This is the scale of a signal meter, read from 0.6 m by day and, lit from behind, at night. Ten divisions over 80 degrees of needle swing, symmetrical about y.

Datum: the pivot axis. The window shows y 12 to 28 and x ±29. The dial drops into a case whose inside is 64 x 21.5 mm, centred at y 20.5, with a lobe of 11 mm radius round the pivot. It rests on a 0.9 mm ledge, and a 1.2 mm wide lip holds its edge from the front. There is 1 mm of height for it. The needle is 29 long and 0.5 wide and runs 0.5 to 0.7 above the dial; the lens is 1.2 above it. The needle must rest on the first tick and may go 3 degrees past the last. A 3.4 mm collar turns at the pivot. A bright strip, 52 x 3.5, is stuck behind at y 17.3 and must be seen, to avoid parallax.

Yearly need: 300,000.

Light has to come through, so I mould the dial in translucent polystyrene, 1 mm thick. The ticks are cut 0.2 mm deep by the mould itself, which needs no separate print to be lined up with the pivot. Their contrast in daylight is to be tested.

Eleven ticks, 8 degrees apart, all point at the pivot but stand in a straight row, 2 mm high. On an arc the end ticks would drop by several millimetres and use up the window. At 0.35 mm wide a tick spans 2 minutes of arc at 0.6 m, which the eye can resolve. The end ticks finish at y 22.2, just where the 29 mm needle ends at 40 degrees. A base line runs under them, and below it a 48 x 1.4 mm slot shows the bright strip.

Two pins, 1.2 mm in diameter and 1 mm high at 8 mm radius, stop the needle at zero and 3 degrees beyond full scale. The 4.4 mm hole clears the collar by 0.5 mm, and the edge has 0.15 mm of play in the case.

The model, in CadQuery:

```python
"""Dial."""

from math import asin, cos, degrees, radians, sin, tan
import cadquery as cq

SWEEP, TICKS, TICK_Y, TICK_H, TICK_W, ENGRAVE = 80, 11, 21.2, 2, 0.35, 0.2
BAR_Y, BAR_L, BAR_W = 19.2, 48, 0.55  # the scale's base line
MIRROR_Y, MIRROR_SLOT = 17.3, 1.4  # the mirror against parallax shows through a slot
POINTER_W = 0.5
METER_W, METER_D, METER_Y, METER_R, LOBE_R = 66, 23.5, 20.5, 3, 12  # the pointer's tip passes 1 inside the lens's lip
METER_WALL = 1
DIAL_GAP = 0.15
DIAL_T = 1
STOP_D, STOP_H, STOP_AT, OVERTRAVEL, SPINDLE_HOLE = 1.2, 1, 8, 3, 4.4


def meter_outline(inset, thickness):
    lobe_r = LOBE_R - inset
    low = METER_Y - METER_D / 2 + inset
    lobe = (
        cq.Workplane("XY")
        .circle(lobe_r)
        .extrude(thickness)
        .moveTo(0, METER_Y / 2)
        .rect(2 * lobe_r, METER_Y)
        .extrude(thickness)
    )
    return (
        cq.Workplane("XY")
        .moveTo(0, METER_Y)
        .rect(METER_W - 2 * inset, METER_D - 2 * inset)
        .extrude(thickness)
        .edges("|Z")
        .fillet(METER_R - inset)
        .union(lobe)
        .edges("|Z")
        .edges(cq.selectors.BoxSelector((-lobe_r - 0.1, low - 0.1, -0.1), (lobe_r + 0.1, low + 0.1, thickness + 0.1)))
        .fillet(2 + inset)
    )


spindle_hole = cq.Workplane("XY").circle(SPINDLE_HOLE / 2).extrude(DIAL_T)
mirror_slot = cq.Workplane("XY").center(0, MIRROR_Y).slot2D(BAR_L, MIRROR_SLOT).extrude(DIAL_T)
dial = meter_outline(METER_WALL + DIAL_GAP, DIAL_T).cut(spindle_hole).cut(mirror_slot)

scale = cq.Workplane("XY", origin=(0, 0, DIAL_T))
for k in range(TICKS):  # the ticks radiate from the pivot at even angles
    lean = tan(radians(SWEEP * (k / (TICKS - 1) - 0.5)))
    half = TICK_W / 2 * (1 + lean**2) ** 0.5
    low, high = TICK_Y - TICK_H / 2, TICK_Y + TICK_H / 2
    scale = scale.polyline(
        [(lean * low - half, low), (lean * low + half, low), (lean * high + half, high), (lean * high - half, high)]
    ).close()
scale = scale.moveTo(0, BAR_Y).rect(BAR_L, BAR_W).extrude(-ENGRAVE)
dial = dial.cut(scale)

zero = SWEEP / 2 + degrees(asin((STOP_D + POINTER_W) / 2 / STOP_AT))
stops = (  # pointer stops
    cq.Workplane("XY", origin=(0, 0, DIAL_T))
    .pushPoints([(-STOP_AT * sin(radians(angle)), STOP_AT * cos(radians(angle))) for angle in (zero, -zero - OVERTRAVEL)])
    .circle(STOP_D / 2)
    .extrude(STOP_H)
)

result = dial.union(stops)
```
